The leads of a wrist motor enter the wrist's tilting part through a hollow pivot. As the wrist tilts 130° each way, they must wind and unwind round the pivot without chafing.

Datum: the pivot's end face, on its axis.

- Pivot bore 52 mm, edge unprotected. Two M4 threads at radius 38.
- Six M8 screw heads, 8 mm high, stand on the face on a 73 mm circle, 30° and 90° from the line of the M4 threads. A fixed ring of M6 heads, at radius 71, rises to 7.3 mm. The leads must touch none of them.
- The leads lie in a flat coil between radius 40 and 74, are tied down at the inner end, and turn into the bore from there. Seen from outside, they run inward clockwise, and the tie lies 140° clockwise from one M4 thread.
- A cover limits the height to 33 mm out to radius 49; from there it slopes down to 22 mm at radius 78.
- Annual quantity: 800.

Wires that move want a smooth, rounded, insulating surface everywhere. Moulded PA6 gives that without finishing, and the tool is simple: it parts under the disc, and one slide forms both tie slots.

A disc 156 mm across roofs all the screws. Its underside is 8.5 mm up, which leaves 0.5 over the M8 heads and 1.2 over the fixed ones. Two bosses carry it on the pivot, between the heads, and the M4 screws are sunk in them.

A spigot, 51.6 mm outside and 12 long, lines the mouth of the bore. Its upper edge is rounded to 2.4 mm where the leads turn in.

On the disc stands a drum 57 mm across, up to 31 mm high. Two slots take a cable tie round the leads. Beside the tie, 110° of the drum is left open, so the leads pass inward in an easy curve. Walls are 2.5 mm throughout the disc and spigot.

Square edges would chafe the leads in four more places: the rims of the two screw recesses, which extend to radius 42 under a coil that starts at 40, both ends of the drum's wall, the outer mouths of the tie slots, where the tie pulls the leads against the drum, and the inside of the spigot's lower mouth. Each has a radius of 0.8 mm.

The model, in CadQuery:

```python
"""Axis 5 cable reel. The tie lies on +x."""

import math
import cadquery as cq

CLEAR = {3: 3.4, 4: 4.5, 5: 5.5, 6: 6.6, 8: 9, 10: 11, 12: 13.5, 16: 17.5, 24: 30}
SINK = {4: 8, 5: 10, 6: 12, 8: 15, 10: 18, 12: 20, 16: 28}


def polar(radius, degrees):
    return radius * math.cos(math.radians(degrees)), radius * math.sin(math.radians(degrees))


REEL_SCREWS = [(38, 0), (-38, 0)]
REEL_SPIGOT_D, REEL_DRUM, REEL_DISC, REEL_WALL, REEL_DRAFT = 51.6, 57, 156, 2.5, 0.3
REEL_UNDER, REEL_HIGH, REEL_SPIGOT, REEL_GRIP = 8.5, 31, 12, 2.5
REEL_ROUND = 0.8  # the least radius on an edge that the leads can reach
REEL_TIE, REEL_TIE_Z, REEL_GATE = -140, 19, 110  # degrees from one M4 screw to the tie; and the degrees of the drum that are left open for the leads, behind the tie

spigot, drum, rim, floor = REEL_SPIGOT_D / 2, REEL_DRUM / 2, REEL_DISC / 2, REEL_UNDER + REEL_WALL
bore, inside = spigot - REEL_WALL, drum - REEL_WALL

# The cut leans back, which gives the wall's ends 2 degrees of draft
gate = (
    cq.Workplane("XY")
    .polyline([(0, 0), *(polar(2 * drum, share * REEL_GATE) for share in (-0.5, 0, 0.5))])
    .close()
    .extrude(REEL_HIGH)
    .rotate((0, 0, 0), (0, 1, 0), -2.4)
    .translate((0, 0, floor - 4))
)

# The drum is drawn with the middle of its opening on +x, then turned into place
wall = (
    cq.Workplane("XZ")
    .polyline([(inside, floor), (drum, floor), (drum - REEL_DRAFT, REEL_HIGH), (inside + REEL_DRAFT, REEL_HIGH)])
    .close()
    .revolve(360, (0, 0), (0, 1))
    .cut(gate)
    .edges("not <Z")
    .fillet(REEL_ROUND)  # the wall's top and ends
    .rotate((0, 0, 0), (0, 0, 1), -14 - REEL_GATE / 2)
)

reel_tie_slots = (
    cq.Workplane("YZ")
    .pushPoints([(0, REEL_TIE_Z + side * 5) for side in (1, -1)])
    .rect(6, 2)
    .extrude(drum + 1)
    .edges("|X")
    .fillet(0.5)
)
wall = (
    wall.cut(reel_tie_slots)
    .edges(cq.selectors.BoxSelector((drum - 1, -4, floor), (drum + 1, 4, REEL_HIGH)))
    .fillet(REEL_ROUND)  # the slots' outer mouths
)

# Spigot and disc: corners (radius, height, rounding)
profile = [
    (bore - REEL_DRAFT, -REEL_SPIGOT, REEL_ROUND),
    (spigot - REEL_DRAFT, -REEL_SPIGOT, 1),
    (spigot, REEL_UNDER, 1),
    (rim, REEL_UNDER, 0),
    (rim - 0.1, floor, 1.2),
    (bore, floor, 2.4),
]
section = cq.Sketch().polygon([(x, z) for x, z, _ in profile + profile[:1]])
for x, z, radius in profile:
    if radius:
        section = section.reset().vertices(cq.selectors.NearestToPointSelector((x, z, 0))).fillet(radius)
section = section.reset()
disc = cq.Workplane("XZ").placeSketch(section).revolve(360, (0, 0), (0, 1))

# Screw bosses, with their recesses and clearance holes
bosses = (
    cq.Workplane("XY", origin=(0, 0, REEL_UNDER))
    .workplane(invert=True)
    .pushPoints(REEL_SCREWS)
    .circle(12.5 / 2)
    .extrude(REEL_UNDER, taper=1)
    .rotate((0, 0, 0), (0, 0, 1), -REEL_TIE)
)
recesses = (
    cq.Workplane("XY", origin=(0, 0, REEL_GRIP))
    .pushPoints(REEL_SCREWS)
    .circle(SINK[4] / 2)
    .extrude(floor - REEL_GRIP, taper=-1)
    .rotate((0, 0, 0), (0, 0, 1), -REEL_TIE)
)
holes = (
    cq.Workplane("XY")
    .pushPoints(REEL_SCREWS)
    .circle(CLEAR[4] / 2)
    .extrude(REEL_GRIP)
    .rotate((0, 0, 0), (0, 0, 1), -REEL_TIE)
)

reel = wall.union(disc).union(bosses).cut(recesses).cut(holes)

# The recesses' rims are the only edges on the disc that are centred outside the drum
reel = (
    reel.edges()
    .filter(lambda edge: abs(edge.Center().z - floor) < 0.1 and math.hypot(edge.Center().x, edge.Center().y) > drum + 1)
    .fillet(REEL_ROUND)
)

result = reel
```
